We're upholstering the standing platform of an exercise machine, and this piece covers the pad's edge all round.

The pad under it is a plywood board with firm foam on top: 668 × 178 mm, with 15 mm upright corners. Finished with 1 mm covering it will be 33 mm high, and its top edge is then rounded to 13 mm. The board has a 1 mm deep rebate underneath for the covering, reaching 18 mm in from the finished outside. A separate top panel is sewn to your piece and will be cut to suit.

People step on and off with bare feet or socks, up to 1,570 N, and kick the edge. It is wiped down daily. 300 a year.

The edge gets kicked and wiped, so it is 1 mm PU leather on a knitted back, the thickness the board's rebate is made for.

I end the border 26 mm above the pad's underside. The rounding starts at 20 mm, so the seam to the top panel lies on the curve, below the surface that feet stand on and above most kicks.

There is an upright seam at each of the four corners. They take out the surplus that would bunch where the covering turns round the corner and under the board. The long front stays unbroken.

At the bottom the border turns under by 18 mm into the rebate, where it is glued and stapled. It then lies level with the board, and the pad sits flat on the platform.

The pieces are cut flat, with seam allowances turned inwards. Border and top panel are sewn together first, then stretched over the foam as one cover.

The model, in OpenSCAD:

```openscad
// Platform border.

$fn = 96;

WIDTH = 670;
COVER_T = 1;
WRAP = 18;
WRAP_R = 6;
SEAM_Z = 26;
SEAM_W = 1;
SEAM_DEPTH = 0.4;
PAD_H = 33;
PAD_EDGE_R = 13;
PLATFORM_L = 180;
PLATFORM_R = 16;
PLATFORM_PAD = [WIDTH, PLATFORM_L, PLATFORM_R];
SIDES = [-1, 1];
eps = 0.01;

module cushion(pad, inset, bottom) {
    corner = pad[2];
    edge_r = PAD_EDGE_R - inset;
    profile = concat(
        [[0, bottom], [corner - inset, bottom]],
        [for (a = [0 : 360 / $fn : 90])
            [corner - PAD_EDGE_R + edge_r * cos(a), PAD_H - PAD_EDGE_R + edge_r * sin(a)]],
        [[0, PAD_H - inset]]
    );
    hull()
        for (s = SIDES, k = SIDES)
            translate([s * (pad[0] / 2 - corner), k * (pad[1] / 2 - corner), 0])
                rotate_extrude()
                    polygon(profile);
}

module cover(pad) {
    difference() {
        cushion(pad, 0, 0);
        cushion(pad, COVER_T, COVER_T);
        // opening
        translate([0, 0, -eps])
            linear_extrude(height = COVER_T + 2 * eps)
                offset(r = WRAP_R)
                    offset(delta = -WRAP_R)
                        square([pad[0] - 2 * WRAP, pad[1] - 2 * WRAP], center = true);
    }
}

module seams(pad) {
    corner = pad[2];
    for (s = SIDES, k = SIDES)
        translate([s * (pad[0] / 2 - corner), k * (pad[1] / 2 - corner), COVER_T])
            rotate([0, 0, k * (90 - 45 * s)])
                translate([0, -SEAM_W / 2, 0])
                    cube([2 * corner, SEAM_W, SEAM_Z - COVER_T + eps]);
}

// With a seam up each corner.
module sewn_cover(pad) {
    difference() {
        cover(pad);
        difference() {
            seams(pad);
            cushion(pad, SEAM_DEPTH, 0);
        }
    }
}

module below_seam() {
    translate([-WIDTH, -PLATFORM_L, -eps])
        cube([2 * WIDTH, 2 * PLATFORM_L, SEAM_Z + eps]);
}

intersection() {
    sewn_cover(PLATFORM_PAD);
    below_seam();
}
```
